- Holds a 3 mm carbide ball on the end of a needle, inside a paint valve.
- The needle is hardened to 52 HRC and must not be heated again. Its end is 2.02 mm across for 5 mm and has a cup that must touch the ball.
- The ball closes on a seat whose face is 0.8 mm ahead of the ball's centre. Its front must stay free.
- The chamber round it is 7 mm in bore and ends 18 mm behind the ball's centre. The valve lifts 1.5 mm, and paint flows past to a 1.8 mm seat bore.
- Opening pulls the ball off its seat with about 8 N. The closing force goes straight from needle to ball.
- Paint at 207 bar, solvents when flushing.
- Yearly need: 20.

The ball can be soldered but the needle can't be heated, so the order of joining shapes this part. The ball is silver-soldered into a pocket first. The needle is then pressed in cold until its cup meets the ball.

I turn a sleeve from 303 stainless, 5 mm across and 6 mm long. The pocket is 3.05 mm wide, for a thin film of solder, and 1.1 mm deep. The ball's centre comes level with the front face, so the sleeve stays 0.8 mm clear of the seat.

Behind it, a reamed 2 mm bore grips the needle over 4.3 mm. The 0.02 mm of interference is 1 % of the diameter, so the soft sleeve yields a little and holds at its yield stress. A chamfer leads the needle in.

In the 7 mm chamber, 19 mm² remains round the sleeve, seven times the area of the seat's bore. Both outer ends are bevelled.

The part in OpenSCAD (millimetres):

```openscad
// Ball holder.
// The ball is silver-soldered into its pocket; the hard needle is then pressed in cold, until it meets the ball.

$fn = 96;

LEAD_IN = 0.4;

NEEDLE_D = 2;
BALL_D = 3;
BALL_HOLDER_D = 5;
BALL_HOLDER_LENGTH = 6;
BALL_POCKET = [BALL_D + 0.05, 1.1];  // diameter, depth

function plain(d, start, end) = [[d, start], [d, end]];

function reversed(points) = [for (i = [len(points) - 1 : -1 : 0]) points[i]];

// A turned piece; outside and inside are lists of [diameter, z].
module turned(outside, inside) {
    rotate_extrude()
        polygon([for (p = concat(outside, reversed(inside))) [p[0] / 2, p[1]]]);
}

BALL_HOLDER_OUTSIDE = concat(
    [[BALL_HOLDER_D - 0.8, 0]],
    plain(BALL_HOLDER_D, 0.4, BALL_HOLDER_LENGTH - 0.8),
    [[BALL_HOLDER_D - 1.6, BALL_HOLDER_LENGTH]]
);

module ball_holder() {
    d = BALL_POCKET[0];
    depth = BALL_POCKET[1];
    turned(BALL_HOLDER_OUTSIDE, concat(
        plain(d, 0, depth),
        plain(NEEDLE_D, depth, BALL_HOLDER_LENGTH - LEAD_IN),
        [[NEEDLE_D + 2 * LEAD_IN, BALL_HOLDER_LENGTH]]
    ));
}

ball_holder();
```
